This part centres a driven tool holder in a lathe turret, by a 32 h6 shank reaching 28.5 mm past the mounting face, and carries the drive shaft's bearings. Measured up from the housing's joint face, it meets two 6001 bearings (28 mm outside, 8 mm wide) at 10 and 48.5 mm, their inner rings clamped on a 30.5 mm spacer without loading the balls; a 28 x 5 mm seal on the upper one; a bevel gear 37.6 mm across at 0.7 mm, narrowing upward at 45 degrees; and a plate ending at 32.5 mm, the mounting face, with a 40 mm bore, widened to 48.5 mm for its lowest 8.99 mm, and an O-ring groove out to 45.2 mm above that step. Gear forces of 340 N at 79 mm and 270 N at -1 mm act sideways, coolant and chips fly, and 300 are needed a year.

A 28 mm bearing inside a 32 mm shank leaves a wall of 2 mm. The gears can load that bearing with (340 x 65 + 270 x 15) / 38.5, or about 680 N, so the sleeve is 42CrMo4, turned and bored, hardened, then ground with its bearing seats true to the shank.

A 48 mm flange covers the O-ring groove. It is nominally 9 mm thick in a recess of 8.99 mm, and is ground to 0.01 mm over the measured depth of its own recess, so the plate clamps it against the housing. The 39.99 mm body centres it in the plate and stops 0.5 mm below the mounting face, so that the plate and not the sleeve meets the turret.

Between the bearings the bore narrows to 24 mm. This waist is 30.45 mm long, 0.05 mm less than the spacer, so clamping the inner rings can't squeeze the balls between its shoulders. At the bottom the bore opens to 41 mm for 6.5 mm, which clears the bevel gear's crown by 1.7 mm all round.

The model, in build123d:

```python
"""Shank sleeve."""

from typing import NamedTuple
from build123d import *

class Ring(NamedTuple):
    bore: float
    d: float
    width: float


class Bevel(NamedTuple):
    module: float
    teeth: int
    mate_teeth: int
    face: float
    crown_d: float
    hub_d: float
    bore: float
    length: float
    mounting: float  # from the back face to the mate's axis


EDGE, LEAD = 0.5, 0.3  # chamfers of turned ends and hole mouths, and lead-ins of seats
INPUT_BEARING = Ring(12, 28, 8)
SEAL = Ring(20, 28, 5)
MITRE_SHIM = Ring(12, 18, 0.5)
SPINDLE_Z = 26.5
SPUR_MODULE, SPUR_TEETH = 1, 46
LAY_Z = SPINDLE_Z + SPUR_MODULE * SPUR_TEETH
MITRE = Bevel(module=1.5, teeth=24, mate_teeth=24, face=7.5, crown_d=37.6, hub_d=24, bore=12, length=12, mounting=26)
HOUSING_H = 89
PLATE_T = 32.5
MITRE_BACK_Z = LAY_Z + MITRE.mounting
LOWER_BEARING_Z = MITRE_BACK_Z + MITRE_SHIM.width
INPUT_SPACER = Ring(12.1, 16, 30.5)
SHANK_D, SHANK_L, SHANK_CHAMFER, SLEEVE_D, SLEEVE_SUNK = 32, 28.5, 1, 40, 0.5  # 32 h6 goes into the turret
SLEEVE_PLAY, SLEEVE_WAIST_D = 0.01, 24
INPUT_PLAY = 0.05  # the waist is so much shorter than the spacer, so clamping the inner rings can't load the balls
FLANGE, BELL_DEPTH = Ring(41, 48, 9), 6.5
SLEEVE_L = PLATE_T + SHANK_L
SLEEVE_STEPS = [(FLANGE.d, FLANGE.width), (SLEEVE_D - SLEEVE_PLAY, PLATE_T - SLEEVE_SUNK - FLANGE.width),
                (SHANK_D, SHANK_L + SLEEVE_SUNK)]
WAIST_AT, WAIST_L = LOWER_BEARING_Z + INPUT_BEARING.width + INPUT_PLAY - HOUSING_H, INPUT_SPACER.width - INPUT_PLAY
SLEEVE_BORES = [(FLANGE.bore, BELL_DEPTH), (INPUT_BEARING.d, WAIST_AT - BELL_DEPTH),
                (SLEEVE_WAIST_D, WAIST_L), (INPUT_BEARING.d, SLEEVE_L - WAIST_AT - WAIST_L)]
UP = (Align.CENTER, Align.CENTER, Align.MIN)


def stepped(steps, start=0, mode=Mode.ADD):
    """Cylinders (diameter, length), one after the other along z."""
    for d, length in steps:
        with Locations((0, 0, start)):
            Cylinder(d / 2, length, align=UP, mode=mode)
        start += length


def rims(piece, *places):
    """The circular edges at these (diameter, z)."""
    return [e for e in piece.edges().filter_by(GeomType.CIRCLE) for d, z in places
            if abs(2 * e.radius - d) < 1e-3 and (e.arc_center - Vector(0, 0, z)).length < 1e-3]


with BuildPart() as sleeve:
    stepped(SLEEVE_STEPS)
    stepped(SLEEVE_BORES, mode=Mode.SUBTRACT)
    chamfer(rims(sleeve, (SHANK_D, SLEEVE_L)), SHANK_CHAMFER)
    chamfer(rims(sleeve, (SLEEVE_D - SLEEVE_PLAY, PLATE_T - SLEEVE_SUNK)), EDGE)
    chamfer(rims(sleeve, (SEAL.d, SLEEVE_L)), LEAD)

result = sleeve.part
```
